The front bumper of a serving robot has a notch at its lower left corner. A see-through dark red pane is to close it from behind.

- Seen from ahead, the notch runs from 122 to 188 mm right of the middle, which is the robot's own left. It is open at the bottom, 81 mm above the floor, and ends 97 mm above it.
- The bumper's wall is 3 mm thick. Its outside there is a rounded square of about 236 mm half size (superellipse, exponent 2.4). The half size grows by 11 mm in 137 mm of height while the exponent falls from 2.56 to 2.03, so at the notch the wall is almost upright.
- From 102 mm up the wall swells into a rib, inside as well as outside.
- No screws may show, and nothing may hang below the bumper.
- Shoes and mops brush against it.

The bumper bends by about 7.5 mm across the width of this pane, so a flat sheet would stand off its back. I mould it in red polycarbonate to the bumper's own curve, 2 mm thick. Polycarbonate takes a shoe better than acrylic would.

The pane follows the wall's inner face at a distance of 0.1 mm, which is room for the glue. It needs a border to be glued by: it spans 24 degrees, which covers the notch with at least 8 mm to spare at each end, and it reaches 4 mm above the notch. That puts its top at 101 mm, just below the rib, where the wall is still smooth.

The lower edge is level with the bumper's, at 81 mm. There is no frame and no clip; the glued border alone holds it against a push from outside, and that is to be tested.

The model, in FreeCAD:

```python
"""Left corner window. The origin lies on the floor, at the middle of the bumper's rounded square.

Drawn looking straight ahead, to -y: in its place it is turned by CORNER_ANGLE about z, toward +x, the robot's left.
"""

import math
import FreeCAD as App
import Part
from FreeCAD import Vector

WALL = 3  # of the bumper
PANE_T = 2
COVER_ROWS = [(58, 234, 2.56), (195, 245, 2.03)]  # height, half size, fullness of the plan
BUMPER_Z = 81
NOTCH_TOP = 97
CORNER_ANGLE = 39.5


def steps(first, last, count):
    return [first + (last - first) * k / count for k in range(count + 1)]


def around(radius, angle):
    """A place in plan, at an angle from straight ahead toward +x."""
    return radius * math.sin(math.radians(angle)), -radius * math.cos(math.radians(angle))


def plan_radius(size, fullness, angle):
    return size / sum(abs(v) ** fullness for v in around(1, angle)) ** (1 / fullness)


def cover_radius(angle, z):
    (z0, size0, full0), (z1, size1, full1) = COVER_ROWS
    share = (z - z0) / (z1 - z0)
    return plan_radius(size0 + (size1 - size0) * share, full0 + (full1 - full0) * share, angle)


def cover_wall(first, last, low, high, inset=0, thick=WALL):
    """A piece that follows the bumper's wall, between two angles and two heights."""
    heights = steps(low, high, 4)
    sections = []
    for angle in steps(first, last, round((last - first) / 6)):
        lean = lambda z: math.hypot(1, cover_radius(angle, z + 0.5) - cover_radius(angle, z - 0.5)) ** 0.5
        sides = [[Vector(*around(cover_radius(angle, z) - depth * lean(z), angle), z) for z in heights] for depth in (inset, inset + thick)]
        curves = []
        for side in sides:
            curve = Part.BSplineCurve()
            curve.interpolate(Points=side, Parameters=heights)
            curves.append(curve.toShape())
        bottom = Part.LineSegment(sides[0][0], sides[1][0]).toShape()
        top = Part.LineSegment(sides[0][-1], sides[1][-1]).toShape()
        sections.append(Part.Wire([curves[0], top, curves[1], bottom]))
    return Part.makeLoft(sections, True, False, False, 8)


window = cover_wall(CORNER_ANGLE - 12, CORNER_ANGLE + 12, BUMPER_Z, NOTCH_TOP + 4, WALL + 0.1, PANE_T)

result = window.rotated(Vector(0, 0, 0), Vector(0, 0, 1), -CORNER_ANGLE)
Part.show(result)
```
